A small humanoid robot needs 100,000 of these forked links a year. Each grips a joint drive from both sides and joins it to the next joint.

Datum: the joint's axis, midway between the drive's two discs.
- Discs: 18 mm across, faces 22.5 mm to each side, four M2 threads on a 14 mm circle. One has a pilot 7.9 mm across and 0.7 mm high. The other can be pushed in by 0.9 mm while the link goes on.
- 21 mm from the axis, the link's back meets a second such link, whose joint axis lies at 90 degrees to this one, or another disc, with the same hole pattern and pilot.
- The drive's case is 20 mm wide, has 2.5 mm corners and reaches 10 mm to one side of the axis and 30 mm to the other. Its long end swings to within 65 degrees of the link's direction.
- Some links carry a cover with 2.1 mm pegs at 8.8 mm along and 7 mm to each side, and hooks 2.6 mm wide at 12.5 mm along, 4 to 5 mm to each side.
- Worst load: 20 N parallel to the axis, 164 mm away from it.

A U of sheet does all of this, and at this volume a progressive die pierces it, bends both legs and cuts it off. 5052-H32 bends well and yields at about 193 MPa.

The load pulls one leg and pushes the other with 20 x 164 / 47 = 70 N. With the leg's own bending, the web sees about 1.2 N m at the rim of the disc behind it. In a 20 x 2 mm section that is 90 MPa; 1.5 mm sheet would see 160 MPa and leave little for a fall.

The legs are 45 mm apart inside, 20 mm wide, with round ends. The web's inner face is 19 mm from the axis, which leaves 3 mm to the case at 65 degrees. Inside bends have a radius of 2.5 mm. At 65 degrees the case's long end comes within 0.3 mm of the second link's bend, and at 64 degrees they would touch.

One leg and the web have an 8 mm hole for a pilot. Both legs have the peg holes and 3.4 x 2 mm hook windows, so one piece serves every place.

The part in CadQuery (millimetres):

```python
"""Yoke."""

from math import cos, radians, sin
import cadquery as cq

YOKE_REACH = 21  # from a yoke's axis to the back of its web
DISC_FACE = 22.5
DISC_CIRCLE = 14
DISC_HOLES = [(DISC_CIRCLE / 2 * cos(radians(a)), DISC_CIRCLE / 2 * sin(radians(a))) for a in range(45, 360, 90)]
SPIGOT_HOLE = 8
YOKE_T, YOKE_R = 2, 2.5  # where a second link stands crosswise behind this one, its bend clears the long end of the drive's case
YOKE_FACE = DISC_FACE + YOKE_T
LINK_W = 20
CLEAR_M2 = 2.2
CAP_PEGS = [(8.8, 7), (8.8, -7)]
SNAP_X = 12.5
SNAP_Y = 5
SNAP_W = 2.6
SNAP_WINDOWS = [(SNAP_X, side * (SNAP_Y - 0.9)) for side in (1, -1)]

r, inner = LINK_W / 2, YOKE_REACH - YOKE_T

yoke = (
    cq.Workplane("XY", origin=(0, 0, -YOKE_FACE))
    .moveTo(0, -r)
    .lineTo(YOKE_REACH, -r)
    .lineTo(YOKE_REACH, r)
    .lineTo(0, r)
    .threePointArc((-r, 0), (0, -r))
    .close()
    .extrude(2 * YOKE_FACE)
    .edges("|Y and >X")
    .fillet(YOKE_R + YOKE_T)
)
gap = (
    cq.Workplane("XY")
    .box(inner + r + 1, LINK_W + 2, 2 * DISC_FACE)
    .translate(((inner - r - 1) / 2, 0, 0))
    .edges("|Y and >X")
    .fillet(YOKE_R)
)
screws = (
    cq.Workplane("XY", origin=(0, 0, -30))
    .pushPoints(DISC_HOLES + CAP_PEGS)
    .circle(CLEAR_M2 / 2)
    .extrude(60)
)
spigot = cq.Workplane("XY").circle(SPIGOT_HOLE / 2).extrude(30)
windows = (
    cq.Workplane("XY", origin=(0, 0, -30))
    .pushPoints(SNAP_WINDOWS)
    .rect(SNAP_W + 0.8, 2)
    .extrude(60)
    .edges("|Z")
    .fillet(0.3)
)
web = cq.Workplane("YZ", origin=(inner, 0, 0))
web_screws = web.pushPoints(DISC_HOLES).circle(CLEAR_M2 / 2).extrude(YOKE_T)
web_spigot = web.circle(SPIGOT_HOLE / 2).extrude(YOKE_T)

result = yoke.cut(gap).cut(screws).cut(spigot).cut(windows).cut(web_screws).cut(web_spigot)
```
